When a rehabilitation glove opens a clenched hand, something has to carry each long fingertip back with the drive. That is this part's job: it closes the palm side of the stall.

- Fingertip 63 mm round.
- It is sewn to the stall's back, which is 1.5 mm thick and 21 mm wide outside. With x = 0 at the back of the drive's tip cap, the seam starts at x = 17, 1.5 mm below the top, and falls 14° toward the hand.
- A separate band crosses the palm side from x = -48 to -32. Bare skin should remain between the two, so nothing bunches as the finger curls.
- Opening force at the fingertip: 1.2 N.
- No seam where the fingertip touches things.
- Sweat and wiping; skin contact.
- 90,000 a year, three to a glove.

The cloth under the fingertip pulls the end of the finger open, so it must cup the tip and not just cross it. A flat strap could slide off the end.

I ease one panel of 1.5 mm fabric-faced neoprene over a fingertip pad and trim it. This gives a closed nose without a seam on the side that touches things. At 1.2 N the cloth is hardly loaded; fit decides the shape.

- Outside it is 21 mm wide, and the whole stall is 21.5 mm high. With 9.5 mm corners on the palm side and 5.5 mm on the back, that leaves 63 mm round inside.
- The nose rises to the nail over 16 mm.
- The trimmed edge follows the 14° seam for 33 mm. It ends at x = -15, which leaves at least 17 mm of bare skin before the band.

The part in build123d (millimetres):

```python
"""Narrow pocket."""

from math import radians, sqrt, tan
from build123d import *

PITCH = 17.5
CLOTH_T = 1.5
NARROW = (10.5, 21.5, 5.5, 9.5, 33)
NOSE_TO, SEAM_SLOPE = 17, 14
POCKET_SEAM = Pos(NOSE_TO, 0, -CLOTH_T) * Rot(Y=-SEAM_SLOPE)  # falls away from the fingertip
NOSE = [(0, 1), (0.2, 0.94), (0.4, 0.8), (0.6, 0.6), (0.8, 0.36), (0.93, 0.18), (1, 0.07)]  # parts of its length and of its height


def nose_length(size):
    """Over which the seam rises round the shoulder of the back."""
    return (size[2] - CLOTH_T) / tan(radians(SEAM_SLOPE))


def nose_rows(size, wall=0):
    """(x, half its width, bottom, radius) of a nose that rises to the nail."""
    half, height, back_r, palm_r, _ = size
    length = nose_length(size)
    return [(NOSE_TO - length + (length - 1.2 * wall) * along, half - back_r + (back_r - wall) * sqrt(1 - along ** 2),
             -CLOTH_T - (height - CLOTH_T - wall) * high, (palm_r - wall) * high) for along, high in NOSE]


def nose(size, wall=0):
    """The end of a finger with the cloth on it, or so far inside, in the frame of the pocket's seam."""
    with BuildPart(mode=Mode.PRIVATE) as part:
        for x, half, bottom, radius in nose_rows(size, wall):
            with BuildSketch(Plane.YZ.offset(x)) as section:
                Rectangle(2 * half, -bottom, align=(Align.CENTER, Align.MAX))
                fillet(section.vertices().group_by(Axis.Y)[0], radius)
        loft()
        extrude(part.faces().sort_by(Axis.X)[0], 2 * PITCH)
    return POCKET_SEAM.inverse() * part.part


size = NARROW

with BuildPart() as part:
    add(nose(size))
    add(nose(size, CLOTH_T), mode=Mode.SUBTRACT)
    split(bisect_by=Plane.XY, keep=Keep.BOTTOM)
    split(bisect_by=Plane.YZ.offset(-size[-1]))

result = part.part
```
